Two of these go on each feeder drive, 3,000 a year. They close the sides so that fingers stay off the coil, clamp the magnet where the fitter sets it, and add weight to the counter mass: at least 0.4 kg each.

From the middle beam screw, x to the rear and z up: three M5 screws hold the plate at x -45, 0 and 45, z 0. The magnet has two M5 screws at x 29.5, z 26 and 48, which must be able to move 0.9 mm forward and 3 mm back. Its air gap lies at x -14.4 to -13.5, between z 14 and 60, and a feeler has to get in from the side. On one side of the drive the lead leaves at x 47, z 37, through a grommet for a 9 mm hole. The fixed base is at z -19 and the track's underside at z 74; the plate moves slightly against both. The magnet pulls with 50 N.

A guard that should also be heavy suits thick plain steel. I use 6 mm mild steel, laser-cut and powder-coated except where it clamps on the mount, which earths it, and on the beam, which it earths in turn: about 0.46 kg, and no bending or milling. One outline serves both sides, so the lead hole is simply unused on one of them. The face that clamps changes over, though, so half the plates are masked on one face and half on the other.

The plate runs from z -10 to z 68, which leaves 9 mm over the base and 6 mm under the track. Its ends are raked and the top and bottom corners have 6 mm radii.

The beam screws get 6 mm holes, one sheet thickness across, which lasers cleanly. The magnet's screws get slots 11 x 6.5 mm, which let an M5 screw move 3 mm either way, enough to shut the gap and to open it fully. An upright window, 22 x 7 mm, stands over the air gap for the feeler.

CAD program (CadQuery, mm):

```python
"""Side plate, lying flat: y is the brief's z, and the middle beam screw is at (BEAM_X, SIDE_ROW_Z)."""

from math import radians, tan
import cadquery as cq

M5 = (5, 4.2)
FRONT, REAR = (-1, 1)
BEAM_X = 85
SIDE_PITCH, SIDE_ROW_Z = 45, 34
SIDE_T, SIDE_R, SIDE_HOLE = 6, 6, 6
SIDE_X, SIDE_Z, KNEE_Z, RAKE = (24, 171.5), (24, 102), 44, {FRONT: 12.5, REAR: 17.5}
WINDOW_X, WINDOW = 71, (22, 7)  # for the feeler gauge
LEAD_X, LEAD_HOLE = 132, 9
STRIP_PITCH = 22
SLOT_W = 6.5
GAP_OPENS = 3
MAGNET_Z = 71
MOUNT_X = 114.5

(x0, x1), (z0, z1) = SIDE_X, SIDE_Z
plate = (
    cq.Workplane("XY")
    .polyline([
        (x0, z0),
        (x1 - (z1 - z0) * tan(radians(RAKE[REAR])), z0),
        (x1, z1),
        (x0 + (z1 - KNEE_Z) * tan(radians(RAKE[FRONT])), z1),
        (x0, KNEE_Z),
    ])
    .close()
    .extrude(SIDE_T)
    .edges("|Z").edges("<Y or >Y").fillet(SIDE_R)
)
plate = (
    plate.pushPoints([(BEAM_X + i * SIDE_PITCH, SIDE_ROW_Z) for i in (-1, 0, 1)])
    .circle(SIDE_HOLE / 2)
    .cutBlind(SIDE_T)
)
plate = plate.pushPoints([(WINDOW_X, MAGNET_Z)]).slot2D(*WINDOW, angle=90).cutBlind(SIDE_T)
plate = plate.pushPoints([(LEAD_X, MAGNET_Z)]).circle(LEAD_HOLE / 2).cutBlind(SIDE_T)
plate = (
    plate.pushPoints([(MOUNT_X, MAGNET_Z + i * STRIP_PITCH / 2) for i in (-1, 1)])
    .slot2D(M5[0] + 2 * GAP_OPENS, SLOT_W)  # to set the air gap
    .cutBlind(SIDE_T)
)

result = plate
```
